Please design the bottom cross member of a front-linkage headstock. Positions run from its middle.

The tractor's lower links hold it by pairs of ears on the rear face, centred at ±440.5 mm, with their outsides at ±480.5. Each pair brings 3.9 kN vertically and 4.9 kN forward. Two rollers on the front face, at ±440, push backward with 6.2 kN each. Two uprights, 40 wide and 80 deep, stand on top at ±120. Springs on 48 mm spigots stand on top at ±350, and 40 mm rubber buffers strike the top at ±440. A 25 mm guide tube for a locking pin goes through from front to rear at +340, at mid-height.

It is welded, used outdoors, and shaken on the road: count on twice these loads. Yearly need: 40.

All neighbours want flat faces on three sides, so a square box section is the obvious shape: 80 × 80 × 4 in S355, as deep as the uprights that stand on it. It is sawn square at 990 mm, which leaves 14.5 mm outside the outermost ears for their welds.

Links and rollers push against each other at almost the same place, so only 1.3 kN a side is left to bend the beam horizontally. The vertical load counts most: 3.9 kN × 300 mm from the ear pair to the upright's face is 1.17 kN m. Over 28,000 mm³ that is 42 MPa. The 1.3 kN on the same lever is 0.39 kN m, and adds 14 MPa at the section's corners. That makes 56 MPa, and 112 MPa on a rough road, under a third of the 355 MPa at which S355 yields.

The one machined feature is the 25 mm hole through the front and rear walls for the guide tube. It is at mid-height, where vertical bending stresses the walls least. It is drilled in a jig before welding, and the beam is powder coated with the headstock.

The model, in FreeCAD:

```python
"""Lower beam."""

import FreeCAD as App
import Part
from FreeCAD import Vector

BEAM_TUBE = (80, 80, 3)
HEAVY_TUBE = (80, 80, 4)
BEAM = BEAM_TUBE[0]
LOWER_BEAM_L = 990
SWING_PIN_X = 340
SWING_GUIDE = (25, 4)
BACK = Vector(0, 1, 0)


def rounded_bar(length, width, height, radius):
    bar = Part.makeBox(length, width, height, Vector(-length / 2, -width / 2, -height / 2))
    long_edges = [e for e in bar.Edges if abs(e.Length - length) < 1e-6]
    return bar.makeFillet(radius, long_edges)


def box_section(tube, length):
    width, height, wall = tube
    outer = rounded_bar(length, width, height, 2 * wall)
    inner = rounded_bar(length, width - 2 * wall, height - 2 * wall, wall)
    return outer.cut(inner)


def drill(shape, diameter, spots, way, depth):
    for spot in spots:
        shape = shape.cut(Part.makeCylinder(diameter / 2, depth, spot, way))
    return shape


beam = box_section(HEAVY_TUBE, LOWER_BEAM_L)
beam = drill(beam, SWING_GUIDE[0], [Vector(SWING_PIN_X, -BEAM / 2, 0)], BACK, BEAM)

result = beam
Part.show(result)
```
